- Soft buffer between a folded handle bow, a 29 mm plastic-covered tube, and the edge of a robot's top cap. The bow has its own lock; the buffer only softens the edge beside the hands that grip the bow. Folded, the tube stays 3 mm clear of the cap and does not touch the buffer.
- Recess in the cap: 22.4 mm wide, 4 mm deep, about 10 mm from its front wall to the cap's open rear edge.
- In the recess floor, 3 mm thick, are two 3 mm through holes, 12 mm apart and 4.2 mm behind the front wall. They open into free space below.
- It must not rise above the cap.
- Fitted by hand without glue. Two on each robot, 8,000 a year.

Nothing here has to hold the bow, so the part can be a plain soft pad. It is moulded in TPU, which gives under a knock and can be pressed into holes.

The pad is 22 × 10 mm and fills the recess out to the cap's edge, which faces the bow. It is 2.2 mm thick and so lies 1.8 mm below the cap's top, where it does not catch on a cloth or sleeve.

Two pegs of 3.4 mm squeeze into the 3 mm holes and hold by friction, without glue or tool. They keep this width for 3 mm, the thickness of the floor, and sit off the pad's middle to match the holes. If they ended there, square and 0.4 mm wider than the holes, nothing would start them by hand. So each peg goes on for another 1.5 mm, as a tip that tapers from 3.4 to 2.6 mm and comes out under the floor. The tip's end is 0.4 mm narrower than the hole and drops in before the peg begins to squeeze. The upper edge is rounded by 0.8 mm. A simple two-part mould makes it, with the parting at the pad's underside.

The model, in OpenSCAD:

```openscad
/* Bow clip. A soft buffer ahead of the folded bow, which its own lock holds. It lies sunk in the cap's edge.

The origin is the middle of the pad's underside, on the recess's floor. x runs to the robot's left and y to the cap's rear edge; the recess's front wall is at y = -5.2. */

$fn = 96;

SIDES = [1, -1];
eps = 0.1;

WALL = 3;
CLIP = [22, 10];
CLIP_PEGS = [for (s = SIDES) [s * 6, -1]];

// One rounded corner of a pad. It narrows by draft, and its far edge is rounded by edge.
module corner(r, depth, draft, edge) {
    u = r - depth * tan(draft) - edge * tan((90 - draft) / 2);
    steps = 24;
    rotate_extrude()
        polygon(concat(
            [[0, 0], [r, 0]],
            [for (k = [0 : steps])
                let (a = draft + (90 - draft) * k / steps)
                [u + edge * cos(a), depth - edge + edge * sin(a)]],
            [[0, depth]]
        ));
}

module pad(size, r, depth, draft, edge) {
    hull()
        for (x = SIDES, y = SIDES)
            translate([x * (size[0] / 2 - r), y * (size[1] / 2 - r), 0])
                corner(r, depth, draft, edge);
}

module peg(d, length, tip, draft) {
    rotate_extrude()
        polygon([
            [0, -length - tip],
            [d / 2 - tip * tan(draft), -length - tip],
            [d / 2, -length],
            [d / 2, eps],
            [0, eps]
        ]);
}

union() {
    pad(CLIP, 1, 2.2, 3, 0.8);
    for (at = CLIP_PEGS)
        translate(at)
            peg(3.4, WALL, 1.5, 15);  // its tip, 2.6 at the end, starts it in the hole of 3 and comes out under the floor
}
```
